- Folding arm of a small drone: carries one motor and its landing foot. 100,000 a year.
- Datum: pivot axis at the arm's underside; x toward the motor, z up.
- Pivot: fixed post, 5.9 mm, slightly tapered; 8.1 mm between floor and retaining cap.
- Swing: 132° anticlockwise from folded to open. Stops: folded, along (3, -0.8) to (32, -1.9); open, along (1, 5.2) to (13, 10.2).
- Detent: sprung nose of 2.5 mm radius, z 0 to 4, pressing at -96° (folded) and -228° (open). The arm is lowered past it.
- Motor: axis at x 70.35, seat at z 6.3, 15 mm base, two M1.6 threads on a 12 mm circle, 20° off x.
- Three 0.9 mm leads run from the motor round the post and out over the hub.
- Lid: rests at z 7.1; its 3.2 mm boss reaches z 2.9 at (38, 1), for a 1.4 mm screw from below.
- Ground: z -42.4.
- Loads: 9 N up at the foot, 1 N thrust.

A landing bends the arm with 9 N x 70 mm = 0.63 N·m at the hub, so strength there decides the shape. I mould hub, beam, motor pod and hollow leg as one piece in PC-ABS, tougher than plain ABS. All of it opens upward or downward, for a two-plate mould.

The beam is a channel with a 1.2 mm floor and 1.5 mm walls. An open channel twists easily, so three zigzag ribs stand on each side of the lid's screw. They stop at z 4.2 and leave the leads room above.

In the hub, an 8.2 mm sleeve runs on the post, with a ring-shaped gap round it for the leads. That gap would cut the beam off from the sleeve. On the side without leads, a 1.5 mm web bridges it. I estimate 43 MPa there against a yield of 55; samples must prove it.

The two notches are 0.3 mm deep and flare at the bottom, so the hub pushes the spring back as it is lowered.

CAD program (build123d, mm):

```python
"""Front left arm."""

import math
from functools import cache
from build123d import *

WALL, THIN, DRAFT, RIB_DRAFT = 1.1, 1.0, 1.0, 0.6
COVE, ROOT_R = WALL / 2, 0.3  # inside corners of walls, and roots of ribs and bosses
CLEAR_D = 1.9
HEAD_ROOM_D = 3.6
TOWER_D = 5.6
SMALL_BOSS_D = 3.2
SMALL_CLEAR_D = 1.6
SMALL_HEAD_ROOM_D = 3.0
SMALL_TOWER_D = 4.9
SEAM_Z = 43.3
TRAY_DEPTH = 2.0
TRAY_FLOOR_Z = SEAM_Z - TRAY_DEPTH + WALL
BELLY_Z = 13.3
BELLY_FLOOR_Z = BELLY_Z + WALL
HUB_R, HUB_H, HUB_PLAY = 6.8, 8, 0.05
SLEEVE_BORE = 6
SLEEVE_D = 8.2
ARM_WALL = 1.2
ARM_RIM = 7.1
ARM_BEVEL = 0.6
ARM_TUCK = 0.1
COVER_BOSS_Z = 2.9
WEB_TOP = 7.5  # a front arm's inner wall runs on through its hub to the sleeve
BRACE_PITCH, BRACE_COUNT, BRACE_T, BRACE_TOP, BRACE_COVE = 7, 3, 1.1, 4.2, 0.4  # zigzag ribs on each side of the cover's screw
POD_D, POD_BOTTOM, POD_TOP = 19, -1.5, 8.3
FOOT_ROOT = (7, 8.8)
MOTOR_Z, MOTOR_PCD, MOTOR_TURN = 6.3, 12, 20  # two M1.6 threads in the base of a 1503 motor
FRONT = dict(hub=(28.6, 25), motor=(35.6, 95), z=TRAY_FLOOR_Z + HUB_PLAY, swing=132, toe=(5.2, 6), toe_at=(0, 0), screw=38, wall=1.5,
             inner=[(3, -0.8), (65, -3.2)], outer=[(1, 5.2), (13, 10.2), (65, 4.8)])
REAR = dict(hub=(21, 72.5), motor=(36, 0), z=BELLY_FLOOR_Z + HUB_PLAY, swing=110, toe=(5, 6.4), toe_at=(0.8, -0.7), screw=38, wall=ARM_WALL,
            inner=[(2, -5.3), (70, -4.2)], outer=[(2, 5.3), (70, 4.2)])
KINDS = {"front": FRONT, "rear": REAR}
SPRING_T = 0.5
BEND_R = 2
NOTCH_DEPTH = 0.3
NOTCH_RAMP = (0.65, 1.15)
NOTCH_R = BEND_R + SPRING_T


def tan(degrees):
    return math.tan(math.radians(degrees))


def turned(x, y, degrees):
    c, s = math.cos(math.radians(degrees)), math.sin(math.radians(degrees))
    return x * c - y * s, x * s + y * c


def rect(x0, x1, y0, y1, r=0):
    return [(x1, y0, r), (x1, y1, r), (x0, y1, r), (x0, y0, r)]


def outline(corners, inset=0.0, z=0.0, lift=None):
    """A polygon with rounded corners, drawn in by inset, at height z; lift(x, y) raises it out of its plane."""
    points = [Vector(c[0], c[1], z) for c in corners]
    way = math.copysign(1, sum(a.X * b.Y - b.X * a.Y for a, b in zip(points, points[1:] + points[:1])))
    bends = []
    for k, (p, corner) in enumerate(zip(points, corners)):
        a, b = (p - points[k - 1]).normalized(), (points[(k + 1) % len(points)] - p).normalized()
        turn = math.atan2(a.cross(b).Z, a.dot(b))
        p += Vector(-a.Y - b.Y, a.X + b.X) * (way * inset / (1 + a.dot(b)))
        r = max(corner[2] - inset * way * math.copysign(1, turn), 0.2) if corner[2] else 0
        reach = r * math.tan(abs(turn) / 2)
        bends.append((p - a * reach, p + (b - a).normalized() * r * (1 / math.cos(turn / 2) - 1), p + b * reach, r))
    edges = []
    for (start, middle, end, r), after in zip(bends, bends[1:] + bends[:1]):
        edges += [Edge.make_three_point_arc(start, middle, end)] if r else []
        edges.append(Edge.make_line(end, after[0]))
    for k, edge in enumerate(edges if lift else []):
        samples = [edge @ (i / 8) for i in range(9)]
        if any(lift(p.X, p.Y) for p in samples):
            edges[k] = Edge.make_spline([p + Vector(0, 0, lift(p.X, p.Y)) for p in samples])
    return Wire(edges)


def stack(*rings):
    return Solid.make_loft(list(rings), ruled=True)


def tapered(corners, z0, z1, inset=0.0, draft=DRAFT):
    """A drafted prism that has the plan's size at z0 and narrows toward z1."""
    return stack(outline(corners, inset, z0), outline(corners, inset + abs(z1 - z0) * tan(draft), z1))


def rib(corners, z0, z1, draft=RIB_DRAFT):
    """A drafted prism that has the plan's size at its tip z1."""
    return tapered(corners, z0, z1, -abs(z1 - z0) * tan(draft), draft)


def creases(shape, way, where):
    """The outside (+1) or inside (-1) corners whose middle lies where asked, and at which the skin turns by more than 30 degrees."""
    sides = {edge: [] for edge in shape.edges() if where(edge @ 0.5)}
    for face in shape.faces():
        for edge in face.edges():
            if edge in sides:
                sides[edge].append((face.normal_at(edge @ 0.5), edge % 0.5))
    return [edge for edge, ((first, along), *others) in sides.items() if others and way * first.get_signed_angle(others[0][0], along) > 30]


def coved(room, where, r=COVE):
    """Rounds edges of a room: they become the inside corners of the walls round it."""
    return room.solid().fillet(r, creases(room, 1, where)) if r else room


def rooted(part, where, r=ROOT_R):
    """Fills inside corners of a part."""
    return part.solid().fillet(r, creases(part, -1, where)) if r else part


def level(z):
    return lambda p: abs(p.Z - z) < 0.01


def apart(p, at):
    """How far a point lies from an upright axis at x >= 0, or from its mirror image across x = 0 if that is nearer."""
    return math.dist((abs(p.X), p.Y), at)


def post(x, y, d, z0, z1, draft=RIB_DRAFT):
    """A drafted boss or core pin of diameter d at its tip z1."""
    return Solid.make_cone(d / 2 + abs(z1 - z0) * tan(draft), d / 2, abs(z1 - z0), Plane((x, y, z0), z_dir=(0, 0, z1 - z0)))


def pin(x, y, d, z0, z1):
    return Solid.make_cylinder(d / 2, abs(z1 - z0), Plane((x, y, min(z0, z1))))


def lead_in(x, y, d, z, way, size=0.3):
    """The chamfer at the mouth z of a hole that runs in the direction way."""
    return Solid.make_cone(d / 2 + size + 0.1, d / 2 - 0.1, size + 0.2, Plane((x, y, z - 0.1 * way), z_dir=(0, 0, way)))


def screw_seat(x, y, z_out, z_top, small=False):
    """Counterbore from below and clearance hole of a screw tower whose top is at z_top."""
    room, clear, floor = (SMALL_HEAD_ROOM_D, SMALL_CLEAR_D, THIN) if small else (HEAD_ROOM_D, CLEAR_D, WALL)
    return post(x, y, room, z_out - 0.5, z_top - floor) + pin(x, y, clear, z_top - floor - 0.2, z_top + 0.2)


def arm_length(kind):
    return math.dist(KINDS[kind]["hub"], KINDS[kind]["motor"])


def detent_angles(kind):
    """Where the spring's nose meets the hub when the arm is folded and when it is open."""
    (hx, hy), (mx, my) = KINDS[kind]["hub"], KINDS[kind]["motor"]
    folded = -90 - math.degrees(math.atan2(mx - hx, abs(my - hy)))
    return folded, folded - KINDS[kind]["swing"]


def arm_edge(kind, edge, x):
    """The y of an arm's "inner" or "outer" edge at x."""
    (x0, y0), (x1, y1) = KINDS[kind][edge][-2:]
    return y0 + (y1 - y0) * (x - x0) / (x1 - x0)


def cover_screw(kind):
    x = KINDS[kind]["screw"]
    return x, arm_edge(kind, "inner", x) + KINDS[kind]["wall"] + SMALL_HEAD_ROOM_D / 2 + 0.15


def beam_plan(kind):
    arm = KINDS[kind]
    return [(x, y, 8 * (0 < k < len(arm["outer"]) - 1)) for k, (x, y) in enumerate(arm["outer"])][::-1] + [(x, y, 0) for x, y in arm["inner"]]


def foot(kind, w=0.0):
    x, bottom = arm_length(kind), -KINDS[kind]["z"]
    plan = lambda size, dx=0, dy=0: rect(x + dx - size[0] / 2, x + dx + size[0] / 2, dy - size[1] / 2, dy + size[1] / 2, 1.7)
    toe = plan(KINDS[kind]["toe"], *KINDS[kind]["toe_at"])
    sole = [outline(toe, w, bottom + w)] if w else [outline(toe, 0.5, bottom), outline(toe, 0, bottom + 0.5)]
    return stack(*sole, outline(plan(FOOT_ROOT), w, POD_BOTTOM + 0.5 + 1.3 * w))


def motor_towers(kind):
    return [(arm_length(kind) + x, y) for x, y in (turned(MOTOR_PCD / 2, 0, MOTOR_TURN + a) for a in (0, 180))]


def barrel(x, y, d, z0, z1, draft=DRAFT):
    """Of diameter d at the arm's parting, and drafted both ways from it; with a negative draft it cuts a notch."""
    low, high = (post(x, y, d - 2 * abs(z - ARM_RIM) * tan(draft), ARM_RIM, z, draft) for z in (z0, z1))
    return low + high


@cache
def arm_room(kind, w):
    """Channel, hub, pod and foot from inside, w within the skin."""
    x, top, side = arm_length(kind), POD_TOP + 1, w * KINDS[kind]["wall"] / ARM_WALL
    with BuildPart() as room:
        add(stack(outline(beam_plan(kind), side + 0.1, w), outline(beam_plan(kind), side - 0.05, top)))
        add(post(0, 0, 2 * (HUB_R - w) - 0.25, top, w, DRAFT))
        add(post(x, 0, POD_D - 2 * w - 0.3, top, POD_BOTTOM + w, DRAFT))
        add(foot(kind, w))
    return room.part


def hub_web():
    """Carries a front arm's bending from its inner wall into the sleeve, on the side that the leads leave free."""
    y = arm_edge("front", "inner", HUB_R - ARM_WALL) - ARM_TUCK
    return rib(rect(SLEEVE_BORE / 2, HUB_R - ARM_WALL / 2, y, y + FRONT["wall"]), ARM_WALL - 0.3, WEB_TOP)


def braced_room(kind):
    """The arm's room with its corners rounded, less ribs that zigzag from wall to wall, so that the open channel doesn't twist."""
    (sx, sy), inset, room = cover_screw(kind), KINDS[kind]["wall"] - 0.2, arm_room(kind, ARM_WALL)
    knots = [(x, sy if not k else arm_edge(kind, "outer", x) - inset if k % 2 else arm_edge(kind, "inner", x) + inset)
             for k in range(-BRACE_COUNT, BRACE_COUNT + 1) for x in [sx + k * BRACE_PITCH]]
    ribs = [Location(a, math.degrees(math.atan2(b[1] - a[1], b[0] - a[0]))) * rib(rect(-0.5 * (a[0] != sx), math.dist(a, b) + 0.5 * (b[0] != sx), -BRACE_T / 2, BRACE_T / 2), ARM_WALL - 0.3, BRACE_TOP)
            for a, b in zip(knots, knots[1:])]
    with BuildPart() as braced:
        add(coved(room - ribs, lambda p: ARM_WALL + 0.5 < p.Z < BRACE_TOP - 0.5 and 1 < abs(p.X - sx) < BRACE_COUNT * BRACE_PITCH + 2, BRACE_COVE + 0.05))
        for z, r in ((ARM_WALL, BRACE_COVE), (POD_BOTTOM + ARM_WALL, ARM_WALL / 2), (ARM_WALL - KINDS[kind]["z"], BRACE_COVE)):
            add(coved(braced.part, level(z), r), mode=Mode.REPLACE)
        add(post(sx, sy, SMALL_BOSS_D + 0.7, HUB_H, COVER_BOSS_Z - 0.5) & room)
    return braced.part


@cache
def make_arm(kind):
    x, (sx, sy) = arm_length(kind), cover_screw(kind)
    with BuildPart() as arm:
        add(barrel(x, 0, POD_D, POD_BOTTOM, POD_TOP))
        fillet(arm.edges().sort_by(Axis.Z)[0], 0.7)
        add(stack(*[outline(beam_plan(kind), inset, z) for inset, z in ((ARM_TUCK + ARM_BEVEL, 0), (ARM_TUCK, ARM_BEVEL), (0, ARM_RIM))]))
        add([barrel(0, 0, 2 * HUB_R, 0, HUB_H), foot(kind)])
        add(rooted(arm.part, level(POD_BOTTOM), COVE), mode=Mode.REPLACE)  # the foot's root
        add(braced_room(kind), mode=Mode.SUBTRACT)
        # sleeve, motor towers and the cover's tower
        add(post(0, 0, SLEEVE_D, 0.5, HUB_H))
        if kind == "front":
            add(hub_web())
        add(rooted(arm.part, lambda p: apart(p, (0, 0)) < SLEEVE_D / 2 + 0.2), mode=Mode.REPLACE)
        add([post(tx, ty, TOWER_D, POD_BOTTOM + 0.8, MOTOR_Z) for tx, ty in motor_towers(kind)])
        add(post(sx, sy, SMALL_TOWER_D, 0.7, COVER_BOSS_Z))
        add([post(0, 0, SLEEVE_BORE - 2 * HUB_H * tan(RIB_DRAFT), -0.1, HUB_H + 0.1), lead_in(0, 0, SLEEVE_BORE, 0, 1)], mode=Mode.SUBTRACT)
        add([screw_seat(tx, ty, POD_BOTTOM, MOTOR_Z) for tx, ty in motor_towers(kind)] + [screw_seat(sx, sy, 0, COVER_BOSS_Z, small=True)], mode=Mode.SUBTRACT)
        for x, y in (turned(HUB_R - NOTCH_DEPTH + NOTCH_R, 0, a) for a in detent_angles(kind)):  # the detent's two notches
            wide, high = NOTCH_RAMP
            add([barrel(x, y, 2 * NOTCH_R, -1, HUB_H + 1, -DRAFT), Pos(x, y, -0.05) * Solid.make_cone(NOTCH_R + wide + 0.1, NOTCH_R, high + 0.2)], mode=Mode.SUBTRACT)
        bore = 2 * (HUB_R - ARM_WALL) - 0.05  # the rim that the leads pass over is bevelled
        add(lead_in(0, 0, bore, HUB_H, -1, 0.35) - pin(0, 0, SLEEVE_D + 1, 0, HUB_H + 1), mode=Mode.SUBTRACT)
    return arm.part


result = make_arm('front')
```
